- Stiffens the front of a sprung bumper hoop on a driverless tractor, so that it stays flat, and carries two strips of hazard film 480 mm long and 64 wide.
- The hoop is a band of 3 mm polycarbonate, 305 mm high. Its front is flat for 481 mm and then curves away at both ends.
- Datum: middle of the flat front. The hoop has 7 mm holes 72.5 and 217.5 mm to each side, 127 above and below.
- An M6 stud comes through 2 mm above the datum. Two cords on it draw the hoop back with 20 N together.
- The bumper meets people and pallets at up to 1 m/s. It must give way and spring back without splinters.
- Indoors, with changes of temperature. 40 a year.

The cords pull at one point. If the hoop's 3 mm front were a beam on its ends, 20 N would bow it by 20 x 481³ / (48 x 2,300 x 686) = 29 mm. A second pane at least halves that even if the two slide on each other. Screwed together in four columns they slide less, and the pair is stiffer still.

I use the hoop's own sheet, 3 mm polycarbonate. It bends without splintering, and it grows with heat at the same rate, so the two panes don't buckle between the screws. A steel plate would be stiffer, but hard on a shin.

The panel is 480 mm long, which is all the flat front allows, and takes the film at full length. Its height is the hoop's 305 mm. All nine holes are 7 mm, for M6 with some play. It is cut flat and needs no forming.

The model, in CadQuery:

```python
"""Hoop panel."""

import cadquery as cq

SIDES = (1, -1)
PANE = 3
BUMPER_HIGH = 305
HOOP_Z = 213
HOOP_BOLT_V = 127
FACE_PITCH, FACE_HOLE = 145, 7  # a second pane, as long as the tapes, keeps the hoop's front flat
FACE_HOLES = [(FACE_PITCH * (k - 1.5), s * HOOP_BOLT_V) for s in SIDES for k in range(4)]
TAPE_LONG = 480
STAY_Z = 215


result = (
    cq.Workplane("XZ")
    .rect(TAPE_LONG, BUMPER_HIGH)
    .pushPoints(FACE_HOLES + [(0, STAY_Z - HOOP_Z)])
    .circle(FACE_HOLE / 2)
    .extrude(PANE)
)
```
